A hydraulic hammer sits in a steel housing that hangs under a tilting bracket. This part joins the two. Dimensions are from the tool's axis, x forward and y to the side, in mm.

- The bracket's base measures 550 x 490, centred on the axis. It has M20 bolts at x = ±80 and ±240 with y = ±218, and at x = ±245 with y = ±70.
- The housing's walls end against this part. Their inner faces lie at x = 130 and -198 and at y = ±130; the side walls are 20 thick, front and back 12.
- The hammer's core is lowered through it with its guide pads on, which reach to x = 129 and -197 and to y = ±129. Its valve reaches back to x = -180, and the heads of the valve's screws to -190.
- The tilt cylinder can load the joint with 87 kN·m about y.
- Hammer vibration, rock dust; 60 a year.

If the joint pries open about one edge, the far bolts pull hardest: 87 kN·m x 520 mm / 1.40 million mm² = 32 kN each. The four foremost bolts stand about 100 mm out from the front wall. Across its width of 490 mm, a 25 mm plate then bends at about 250 MPa, which S355 stands even without help from gussets.

I give it the bracket's outline, 550 x 490 mm, with corners of 15 mm, and cut it by plasma. The twelve holes are drilled 22 mm for M20.

The opening of 328 x 260 mm follows the inner faces of the walls, so nothing juts in where the core slides down. It is off centre by 34 mm toward the back, to let the valve through; its screw heads have 8 mm to spare. The core's pads have only 1 mm on each side. The plate lies on the ends of the four walls and is welded to them. A plasma-cut edge or a weld bead can use up the pads' 1 mm, so whatever juts into the opening is then ground flush with the walls.

The model, in CadQuery:

```python
"""Housing flange."""

import cadquery as cq

WALL = 12
FLANGE = 25
AXIS_X = 210
FLANGE_SIZE, FLANGE_HOLE = (550, 490), 22
FLANGE_BOLTS = [(x, y) for x in (-240, -80, 80, 240) for y in (-218, 218)] + [(x, y) for x in (-245, 245) for y in (-70, 70)]
CELL = 220
PAD = 20
ROOM = CELL / 2 + PAD
STEP = AXIS_X - ROOM - WALL


window = (
    cq.Workplane("XY")
    .center(-STEP / 2, 0)
    .rect(2 * ROOM + STEP, 2 * ROOM)
    .extrude(FLANGE)
    .edges("|Z")
    .fillet(15)
)

result = (
    cq.Workplane("XY")
    .rect(*FLANGE_SIZE)
    .extrude(FLANGE)
    .edges("|Z")
    .fillet(15)
    .cut(window)
    .faces(">Z")
    .workplane(origin=(0, 0, FLANGE))
    .pushPoints(FLANGE_BOLTS)
    .hole(FLANGE_HOLE)
)
```
